- Closes the battery's well in a robot vacuum's deck and keeps the 200 g pack in when the robot is turned over. The owner removes it with a household screwdriver.
- Datum: the deck's surface, over the pack's centre; mm.
- Well at the deck: 70.4 x 39.8, centred. A plug bay adds to it at the left, out to x −45.7, y ±10.7.
- Pack: 68 x 37.4, its top 2.6 below the deck.
- Pilot holes of 2.3 in the deck at (−39.2, −14.3) and (39.3, 11.7).
- Top panel: its rim stands on the deck outside an arc of R223 about (96.6, −157.8).
- The shut lid's ribs end 7.5 above the deck.
- Lid's release button: its spring wall stands on the deck at x 33.2 to 41.4, from y 21.9 to the rear. When pressed, its rod comes through this wall as far as y 19.7, with its underside 3.2 above the deck.
- 30,000 a year, dry indoor use.

A flat plate on the deck does the job; it only has to hold 2 N when the robot lies on its back. I mould it in ABS, 3 mm thick, which with screw heads on top stays 2 mm under the lid's ribs. It can't be thicker at the rear edge, where the pressed button's rod passes 0.2 mm above it; the button's spring wall stands 0.7 mm behind that edge.

The plate is 92 by 42.5 mm. Along its sides it laps the well by at least 1.3 mm and the plug bay by 2. Two holes of 3.3 mm take the screws at opposite corners.

One corner is cut off. Left square, it would run 7 mm into the top panel's rim; cut, it only just covers the well's corner.

The pack lies 2.6 mm below the deck and would rattle under a plain plate. Two ribs across the well, 40 mm apart and 1.4 mm thick, reach down to 0.1 mm above it. They are 39 mm long, so they drop into the well with 0.4 mm at each end, and help to place the cover.

The part in build123d (millimetres):

```python
"""Battery cover, in the robot's coordinates: the brief's datum lies at (-37.3, 88.3, 78.5)."""

import math
from functools import cache
from build123d import *

SIDES = (1, -1)
WALL = 3
DRAFT = 1
DECK = 78.5
CLEAR = 3.3
PACK_AT, PACK_SIZE, PACK_Z, PACK_SCREWS = (-37.3, 88.3), (68, 37.4), 38.5, ((-76.5, 74), (2, 100))
PACK_COVER = ((-85, 67, 3), (7, 67, 3), (7, 109.5, 3), (-70, 109.5, 3), (-85, 97, 3))


def slope(angle):
    return math.tan(math.radians(angle))


def rect(x0, x1, y0, y1, r=0):
    with BuildSketch() as plan:
        with Locations(((x0 + x1) / 2, (y0 + y1) / 2)):
            Rectangle(abs(x1 - x0), abs(y1 - y0))
        if r:
            fillet(plan.vertices(), r)
    return plan.sketch


def around(at, long, wide, r=0):
    return rect(at[0] - long / 2, at[0] + long / 2, at[1] - wide / 2, at[1] + wide / 2, r)


def outline(*corners, inset=0):
    """A polygon; a corner's third number is its radius."""
    with BuildSketch() as plan:
        Polygon(*[c[:2] for c in corners], align=None)
        for x, y, r in (c for c in corners if len(c) > 2):
            fillet(plan.vertices().sort_by_distance((x, y, 0))[0], r)
        if inset:
            offset(amount=-inset, kind=Kind.INTERSECTION)
    return plan.sketch


def prism(sketch, z0, z1, draft=DRAFT, on=Plane.XY):
    """Solids that have the sketch's size at z0 and narrow toward z1 by the draft."""
    solids = [Solid.extrude(face.moved(Pos(0, 0, z0)), (0, 0, z1 - z0)) for face in sketch.faces()]
    if draft:
        neutral = Plane((0, 0, z0), z_dir=(0, 0, math.copysign(1, z1 - z0)))
        solids = [s.draft([f for f in s.faces() if abs(f.normal_at().Z) < 0.5], neutral, draft) for s in solids]
    return [s.moved(on.location) for s in solids]


def rounds(d, z0, z1, *at, draft=DRAFT, on=Plane.XY):
    """Round solids of diameter d at z0 that narrow toward z1 by the draft."""
    long, way = abs(z1 - z0), (0, 0, math.copysign(1, z1 - z0))
    planes = [Plane((*p, z0), x_dir=(1, 0, 0), z_dir=way) for p in at or [(0, 0)]]
    solids = [Solid.make_cone(d / 2, d / 2 - long * slope(draft), long, p) if draft else Solid.make_cylinder(d / 2, long, p) for p in planes]
    return [s.moved(on.location) for s in solids]


def pad(*args, **words):
    add(prism(*args, **words))


def hole(*args, draft=0, **words):
    add(rounds(*args, draft=draft, **words), mode=Mode.SUBTRACT)


@cache
def make_battery_cover():
    with BuildPart() as cover:
        pad(outline(*PACK_COVER), DECK, DECK + WALL)
        add([s for way in SIDES for s in prism(around((PACK_AT[0] + way * 20, PACK_AT[1]), 1.4, PACK_SIZE[1] + 1.6), DECK + 1, PACK_Z + PACK_SIZE[1] + 0.1)])
        hole(CLEAR, DECK, DECK + WALL, *PACK_SCREWS)
    return cover.part


result = make_battery_cover()
```
